A robot's cabinet has three decks, joined at each front corner by an upright; design one that fits left and right. The datum is the centre of its lower end, z up, in mm.
- End decks, 3 thick: they bear at z 0 and z 674. Each is held by one M6 screw on the axis and located by a 4 mm dowel 10 behind it on the right, 10 ahead on the left.
- Middle deck: its underside is at z 338. It rests on a cleat 20 high and 30 long on the inboard face, held by an M5 screw at z 328, 7 ahead of the axis on the right and 7 behind on the left. The cleat carries up to 100 N.
- Side panel: it hooks on from behind with four 5 mm pins, 10 long, at z 67, 247, 427 and 607.
- 240 a year.

100 N is nothing to a metal bar in compression, so the holes set the section. Across the 30 mm side, an M6 thread on the axis and a dowel 10 mm away still leave 3 mm of wall. Across the 20 mm side, the M5 hole stops 2.7 mm short of the far face. The bar is 6061-T6, milled to 674 mm and drilled and tapped in a jig.

The cleat sits in a housing 1.5 mm deep. Its shoulder carries the deck, and the screw just holds the cleat in.

The left post is the right one turned half round, which already puts dowel and cleat screw where they belong. Only the panel's hooks would then face forward, so their holes are drilled in both narrow faces. They are 5.5 mm wide for a 5 mm pin, so the panel slides on easily, and 11 deep. Opposite holes don't meet.

The part in FreeCAD (millimetres):

```python
"""Front post."""

import math

import FreeCAD as App
import Part
from FreeCAD import Vector

CLEAR = {3: 3.4, 4: 4.5, 5: 5.5, 6: 6.6, 8: 9, 10: 11}
SILL_Z, LEVEL, DECK_T, STRIP_H = 235, 341, 3, 8
MIDDLE_Z = SILL_Z + LEVEL
MIRROR_Z = MIDDLE_Z - STRIP_H / 2  # the post's mid-height, measured from the floor
CEILING_Z = 2 * MIRROR_Z - SILL_Z
POST_A, POST_B, POST_TAP, DOWEL_D, DOWEL_L, DOWEL_OFF = 30, 20, 16, 4, 10, 10
POST_L = CEILING_Z - SILL_Z
CLEAT_H = 20
CLEAT_OFF = 7
HOUSING = 1.5
CLEAT_Z = MIDDLE_Z - DECK_T - CLEAT_H / 2
HOOK_ZS = (-270, -90, 90, 270)
HOOK_D = 5
SLIP = 0.03


def blind(at, way, tap, tap_depth, drill, drill_depth):
    """The room of a tapped blind hole: thread, core and drill point."""
    at, way = Vector(*at), Vector(*way)
    tip = drill / 2 / math.tan(math.radians(59))
    core = Part.makeCylinder(drill / 2, drill_depth, at, way)
    room = core.fuse(Part.makeCone(drill / 2, 0, tip, at + way * drill_depth, way))
    if tap > drill:
        room = room.fuse(Part.makeCylinder(tap / 2, tap_depth, at, way))
    return room.removeSplitter()


POST_END_TAP, POST_M5_TAP = (6, POST_TAP, 5, POST_TAP + 3), (5, 12, 4.2, 14.5)
HOOK_HOLE, DOWEL_SEAT = (CLEAR[HOOK_D], 0, CLEAR[HOOK_D], 11), (DOWEL_D, 0, DOWEL_D, DOWEL_L - 1)
DOWEL_SEATS = [((0, DOWEL_OFF, 0), (0, 0, 1)), ((0, DOWEL_OFF, POST_L), (0, 0, -1))]


def post_holes():
    """(at, way, sizes) of a post that stands on z = 0 with its cleat on -x; its long side lies along y."""
    ends = [((0, 0, 0), (0, 0, 1), POST_END_TAP), ((0, 0, POST_L), (0, 0, -1), POST_END_TAP)]
    cleat = [((HOUSING - POST_B / 2, -CLEAT_OFF, CLEAT_Z - SILL_Z), (1, 0, 0), POST_M5_TAP)]
    # hook holes in both narrow faces, so that one post serves both sides
    return ends + cleat + [((0, s * POST_A / 2, MIRROR_Z + z - SILL_Z), (0, -s, 0), HOOK_HOLE) for z in HOOK_ZS for s in (1, -1)]


piece = Part.makeBox(POST_B, POST_A, POST_L, Vector(-POST_B / 2, -POST_A / 2, 0))
# the cleat stands on this housing's shoulder
piece = piece.cut(Part.makeBox(2 * HOUSING, POST_A, CLEAT_H + 2 * SLIP,
                               Vector(-POST_B / 2 - HOUSING, -POST_A / 2, CLEAT_Z - SILL_Z - CLEAT_H / 2)))
piece = piece.cut([blind(at, way, *sizes) for at, way, sizes in post_holes()] + [blind(at, way, *DOWEL_SEAT) for at, way in DOWEL_SEATS])

result = piece.removeSplitter()
Part.show(result)
```
